- Carries the steered front wheel of a ride-on floor scrubber; it stands still while the wheel turns on it.
- All distances run along the axis from the wheel's middle, the same on both sides.
- Two ball bearings 6204, bore 20, inner rings from 18 to 32 mm.
- Beyond them, two fork-mounted end supports with bores of 20 from 32 to 56. Each bore is closed by a wall 7 mm thick with an 11 mm hole on the axis. The supports' inner ends press on the inner rings, which have a spacer between them.
- The fork's legs hold the supports at 54 mm.
- Load: 3.1 kN standing, doubled to 6.2 kN over door sills.
- Wet floors and detergent; the wheel must come out for replacement.
- 300 needed each year.

Bending comes first. Each side carries 3.1 kN, with a lever of 54 - 25 = 29 mm from leg to bearing, so the moment is 90 N m. A solid 20 mm bar has a section modulus of 785 mm³, which gives 115 MPa. C45 bar stands that without heat treatment.

I turn it from bar and grind it to 19.98 over its whole length, so that it slides through rings and supports by hand and one diameter serves every seat. No shoulders are needed, because supports and spacer locate the bearings. Bare C45 rusts, though, and with so little clearance water and detergent would seize it in rings and supports, and the wheel would not come out. I therefore have the axle coated all over with waterproof grease before it is slid in, and again at each wheel change. The grease fills the clearance and keeps the water out; a note in the program calls for it.

It is 111 long and ends 0.5 mm short of each support's closing wall. An M10 screw at each end therefore draws the supports against the inner rings before it can bottom on the axle. The threads are 15 deep, in holes that stop before the bearings, so the most heavily bent section stays solid. Small chamfers of 0.5 lead it in.

CAD program (build123d, mm):

```python
"""Front axle."""

import math
from functools import cache
from typing import NamedTuple
from build123d import *

Y = Vector(0, 1, 0)
Z = Vector(0, 0, 1)
SIDES = (-1, 1)
CLEAR = {2.9: 3.2, 3: 3.4, 4: 4.5, 4.8: 5.5, 5: 5.5, 6: 6.6, 8: 9, 10: 11, 12: 13.5}  # clearance holes, ISO 273
PITCH = {3: 0.5, 4: 0.7, 5: 0.8, 6: 1, 8: 1.25, 10: 1.5, 12: 1.75, 16: 2}
PILOT = {2.9: 2.2, 4.8: 3.6}  # for thread-forming screws


def sin(a): return math.sin(math.radians(a))


def cos(a): return math.cos(math.radians(a))


def tan(a): return math.tan(math.radians(a))


def outline(points, inset=0.0):
    """A face through corners (x, y) or (x, y, radius), drawn smaller all round by inset."""
    area = sum(a[0] * b[1] - b[0] * a[1] for a, b in zip(points, [*points[1:], points[0]]))
    points = list(points) if area > 0 else list(points)[::-1]
    corners = []
    for before, here, after in zip([points[-1], *points], points, [*points[1:], points[0]]):
        at = Vector(here[:2])
        a, b = (at - Vector(before[:2])).normalized(), (Vector(after[:2]) - at).normalized()
        turn = math.atan2(a.cross(b).Z, a.dot(b))
        at += Z.cross(a + b) * (inset / (1 + a.dot(b)))
        r = here[2] - math.copysign(1, turn) * inset if len(here) > 2 and here[2] else 0
        run = max(r, 0) * abs(math.tan(turn / 2))
        corners.append((at - a * run, a, at + b * run))
    edges = []
    for (start, way, end), (following, _, _) in zip(corners, [*corners[1:], corners[0]]):
        if (end - start).length > 1e-6:
            edges.append(Edge.make_tangent_arc(start, way, end))
        if (following - end).length > 1e-6:
            edges.append(Edge.make_line(end, following))
    return Face(Wire(edges))


def mirrored(half):
    """The corners of one side, and the same across y = 0."""
    return [*half, *((x, -y, *r) for x, y, *r in half[::-1] if y)]


def flat(z): return Plane.XY.offset(z)  # sketch in x, y


def prism(planes, points, start, end, edge=0.0, inset=0.0):
    """The outline extruded from planes(start) to planes(end) with rounded edges, smaller all round by inset."""
    start, end = min(start, end) + inset, max(start, end) - inset
    first, last = planes(start), planes(end)
    body = Solid.extrude(first * (points if isinstance(points, Face) else outline(points, inset)), last.origin - first.origin)
    return body.fillet(edge - inset, body.edges().filter_by(first)) if edge > max(inset, 0) else body


def rod(d, start, way, length):
    return Solid.make_cylinder(d / 2, length, Plane(origin=start, z_dir=way))


def turned(profile):
    """A body of revolution about z, from corners (r, z)."""
    with BuildPart() as p:
        with BuildSketch(Plane.XZ):
            add(outline(profile))
        revolve(axis=Axis.Z)
    return p.part


def facing(at, way, x_dir=None):
    return Plane(origin=at, z_dir=way, x_dir=x_dir).location


def circle(n, d, start=0, centre=(0, 0)):
    return [(centre[0] + d / 2 * cos(start + k * 360 / n), centre[1] + d / 2 * sin(start + k * 360 / n)) for k in range(n)]


class Hole(NamedTuple):
    at: Vector
    along: Vector
    d: float
    depth: float
    tap: float = 0  # depth of the thread, which is drawn at its major diameter
    pitch: float = 0
    reamed: bool = False
    blind: bool = False
    sunk: float = 0  # diameter of a 90 degree countersink


def drill(*lists):
    """Takes the holes out of the piece that is being built."""
    tools = []
    for hole in sum(lists, []):
        core = (hole.d - hole.pitch) / 2
        tip = [(core, hole.depth), (0, hole.depth + core / tan(59))]
        tools.append(facing(hole.at, hole.along) * turned([(0, -1), (hole.d / 2, -1), *([(hole.d / 2, hole.tap), (core, hole.tap)] if hole.tap else []), *tip]) if hole.blind
                     else facing(hole.at, hole.along) * turned([(0, -1), (hole.sunk / 2 + 1, -1), (core, hole.sunk / 2 - core), (core, hole.depth + 1), (0, hole.depth + 1)]) if hole.sunk
                     else rod(hole.d, hole.at - hole.along, hole.along, hole.depth + 2))
    add(tools, mode=Mode.SUBTRACT, clean=False)


class Screws(NamedTuple):
    """Screws of one size: where each head bears, and the way that it looks."""
    standard: str
    d: float
    length: float
    spots: list

    @property
    def bought(self): return f"{self.standard} {'' if self.standard == 'TAPPING' else 'M'}{self.d}x{self.length}" + " with nylon patch" * self.standard.startswith("ISO")
    @property
    def part(self): return make_screw(self.standard, self.d, self.length)
    def places(self, under=0): return [facing(Vector(at) - way * under, way) for at, way in self.spots]
    def holes(self, d, under, depth, **more): return [Hole(Vector(at) - way * under, -way, d, depth, **more) for at, way in self.spots]
    def clear(self, depth, under=0): return self.holes(CLEAR[self.d], under, depth)
    def tapped(self, under, depth): return self.holes(self.d, under, depth, tap=depth, pitch=PITCH[self.d])
    def blind(self, under, tap): return self.holes(self.d, under, tap + 3 * PITCH[self.d], tap=tap, pitch=PITCH[self.d], blind=True)
    def pilot(self, under, depth): return self.holes(PILOT[self.d], under, depth)
    def seats(self, under): return [(self.d, at) for at in self.places(under)]  # of the inserts or rivet nuts that they go into
    def only(self, *which): return self._replace(spots=[self.spots[k] for k in which])
    def within(self, place):
        """As a piece at that place has them."""
        return self._replace(spots=[((q := place.inverse() * facing(at, way)).position, q.z_axis.direction) for at, way in self.spots])


def looking(way, spots, place=Location()):
    return [((q := place * facing(at, way)).position, q.z_axis.direction) for at in spots]


def hexagon(flats, z0, z1):
    return prism(flat, circle(6, flats / cos(30)), z0, z1)


HEADS = {"ISO4762": {4: (7, 4, 3), 5: (8.5, 5, 4), 6: (10, 6, 5), 8: (13, 8, 6), 10: (16, 10, 8), 12: (18, 12, 10)},  # diameter, height, key
         "ISO7380": {3: (5.7, 1.65, 2), 4: (7.6, 2.2, 2.5), 5: (9.5, 2.75, 3), 6: (10.5, 3.3, 4), 8: (14, 4.4, 5), 10: (17.5, 5.5, 6)},
         "TAPPING": {2.9: (5.5, 2.4, 2), 4.8: (9.1, 4, 3.5)}}


@cache
def make_screw(standard, d, length):
    head, high, key = HEADS[standard][d]
    crown = {"ISO4762": [(0.5, 0.9), (0.45, 1)], "ISO7380": [(0.5, 0.15), (0.45, 0.45), (0.27, 1)], "TAPPING": [(0.5, 0.58), (0.33, 1)]}[standard]
    point = [(0.1 * d, -length), (d / 2, 0.8 * d - length)] if standard == "TAPPING" else [(d / 2 - 0.45, -length), (d / 2, 0.45 - length)]
    with BuildPart() as p:
        add(turned([(0, -length), *point, (d / 2, 0), (head / 2, 0), *((f * head, g * high) for f, g in crown), (0, high)]))
        add(hexagon(key * 0.9 if standard == "ISO7380" else key, high * 0.45, high + 1), mode=Mode.SUBTRACT)
    return p.part


WHEELBASE = 900
FRONT_D = 220
FRONT_Z = FRONT_D / 2
STEER_X = -WHEELBASE
LEG_IN = 50
LEG_T = 8
FRONT_AT = [facing((STEER_X, 0, FRONT_Z), s * Y, Z) for s in SIDES]  # the front axle, z outward
CAP_IN = LEG_IN + LEG_T
CAP_OUT = LEG_IN + LEG_T + 8
FRONT_AXLE_D = 20
AXLE_SCREWS = Screws("ISO4762", 10, 20, [spot for at in FRONT_AT for spot in looking(Z, [(0, 0, CAP_OUT - 3)], at)])
AXLE_HALF = CAP_IN - 2.5
# Bare steel: coat it all over with waterproof grease before it is slid in, and again at each wheel change
FRONT_AXLE_PROFILE = mirrored([(0, -AXLE_HALF), (FRONT_AXLE_D / 2 - 0.5, -AXLE_HALF), (FRONT_AXLE_D / 2 - 0.01, 0.5 - AXLE_HALF)])
FRONT_AXLE_HOLES = AXLE_SCREWS.within(FRONT_AT[1]).blind(CAP_OUT - 3 - AXLE_HALF, 15)

with BuildPart() as p:
    add(turned(FRONT_AXLE_PROFILE))
    drill(FRONT_AXLE_HOLES)

result = p.part
```
